Job: a fixed pivot on the inside of a jack's frame, on which a levelling link swings. Two per jack, so 200,000 a year.

Measure from the inner face of the frame's 4 mm reinforcement. Behind that reinforcement is a 2 mm gap, then 4.5 mm sheet, whose outer face lies 10.5 mm behind the datum. Both have 14.2 mm holes for the pivot, and both are S355. The link is 5 mm thick with a 10.2 mm hole, and its near face runs 4.5 mm in front of the datum. It must stay on but swing freely.

The link pushes or pulls across the pivot with 4.6 kN, or 9.1 kN if play leaves the other side's link idle. The lifting arm passes 14.5 mm in front of the datum. The frame is powder coated after the pivot is fixed to it.

The pivot is loaded as a stub beam, so it should be held deep and kept short. A 14 mm shank passes through both sheets and ends 0.8 mm beyond the outer one, where it can be welded; a second weld at the reinforcement steadies it.

A 16 mm collar seats on the datum face and stands 4.2 mm high, which sets the link's place with 0.3 mm of play. The 9.85 mm journal starts there. The load acts 2.8 mm beyond the collar, or 3.2 mm when the link lies against its circlip, so bending is up to about 9,100 x 3.2 / 94 mm³ = 310 MPa.

Beyond the link and 0.7 mm of end play, a groove takes a standard 10 mm circlip. The tip ends at 13.4 mm, clear of the arm. A silicone cap, pushed on as far as the collar, covers the journal and groove while the frame is coated: 0.08 mm of powder on each wall would leave the 1.1 mm groove only 0.94 mm wide, too narrow for the 1 mm circlip. The cap leaves bare steel, which is greased against rust when the link goes on.

The steel is S355, like the sheets. C10C suits both cold heading and welding. But soft, it yields at 200 to 250 MPa, and the weld at the collar can undo the hardening that heading gives the journal's root. At 310 MPa the journal could then bend when one link carries all. S355 can also be headed and welded, and as rolled it yields at 355 MPa without that hardening. This leaves only 45 MPa to spare, so proof-load the welded joint with 9.1 kN on the journal before production starts. Heading forms the shank, collar and journal with little waste.

The model, in CadQuery:

```python
"""Link stud, headed from S355 as rolled."""

import cadquery as cq

FIT = 0.15
HALF, PLATE_T = 40, 4.5  # half the room between the side plates
OUTSIDE = HALF + PLATE_T
BEAD_H = 2
DOUBLER_T = 4
INSIDE = HALF - DOUBLER_T
LINK_T = 5
LINK_PIN = 10
STUD_D = 14
BRACKET_W = 52
LINK_Y = BRACKET_W / 2 + 0.5
CIRCLIPS = {6: (0.7, 5.7, 2.7, 1.3, 1.2), 8: (0.8, 7.6, 3.2, 1.5, 1.2), 10: (1, 9.6, 3.3, 1.8, 1.5), 20: (1.2, 19, 4, 2.6, 2)}
END_PLAY = 0.7

STUD_COLLAR, STUD_END = INSIDE - LINK_Y - LINK_T - 0.3, INSIDE - OUTSIDE - BEAD_H - 0.8  # it passes through doubler and plate, and is welded to both
STUD_GRIP = STUD_COLLAR + LINK_T + END_PLAY

# beyond the grip comes a circlip's groove; a cap keeps the frame's coat off it and the journal
r = (LINK_PIN - FIT) / 2
t, groove = CIRCLIPS[LINK_PIN][:2]
end = STUD_GRIP + t + 2.5

LINK_STUD = [
    (0, STUD_END),
    (STUD_D / 2 - 0.5, STUD_END),
    (STUD_D / 2, STUD_END + 0.5),
    (STUD_D / 2, 0),
    (8, 0),
    (8, STUD_COLLAR),
    (r, STUD_COLLAR),
    (r, STUD_GRIP),
    (groove / 2, STUD_GRIP),
    (groove / 2, STUD_GRIP + t + 0.1),
    (r, STUD_GRIP + t + 0.1),
    (r, end - 0.5),
    (r - 0.5, end),
    (0, end),
]

result = cq.Workplane("XZ").polyline(LINK_STUD).close().revolve(360, (0, 0, 0), (0, 1, 0))
```
